Each robot must carry its type, supply and mass data where a fitter can read it, on the flat side of the base.

- The wall has four M3 threads in a rectangle 76 mm wide and 62 mm high. Their centre is the datum.
- The wall is flat for 50 mm to each side of the datum and 60 mm above and below.
- An M5 thread breaks through the wall 5 mm left of the datum and 23.5 mm above it. It must be covered.
- No load beyond wiping and the odd knock; indoor dust and splashes.
- No sharp corners.
- 1,000 a year.

This is a flat label with a second job, closing a threaded hole. I laser-cut it from 1 mm 5052 sheet, tumble it to take the edge off, and paint it. The wall behind supports it all over, so it needs no more thickness.

At 92 × 75 mm it leaves 8 mm from the screw centres to the side edges and 6.5 mm to the top and bottom. It stays inside the flat area. The M5 hole lies 14 mm below the top edge, well covered. The four holes are 3.4 mm, which gives the M3 screws some play, and the corners have a 1 mm radius. The middle stays clear for the data.

The part in FreeCAD (millimetres):

```python
"""Rating plate."""

import FreeCAD as App
import Part
from FreeCAD import Vector

CLEARANCE = {3: 3.4, 4: 4.5, 5: 5.5, 6: 6.6, 8: 9}


def corners(width, height):
    return [(u * width / 2, v * height / 2) for u, v in ((1, 1), (-1, 1), (-1, -1), (1, -1))]


RATING_SIZE = (92, 75, 1)
RATING_SPOTS = corners(76, 62)


def square_plate(size, corner=3, holes=()):
    """A flat piece. holes lists (spots, diameter)."""
    width, height, thickness = size
    flat = Part.makeBox(width, height, thickness, Vector(-width / 2, -height / 2, 0))
    upright = [e for e in flat.Edges if abs(e.CenterOfMass.z - thickness / 2) < 1e-6]
    flat = flat.makeFillet(corner, upright)
    for spots, d in holes:
        flat = flat.cut([Part.makeCylinder(d / 2, thickness + 2, Vector(u, v, -1)) for u, v in spots])
    return flat


result = square_plate(RATING_SIZE, 1, holes=[(RATING_SPOTS, CLEARANCE[3])])
Part.show(result)
```
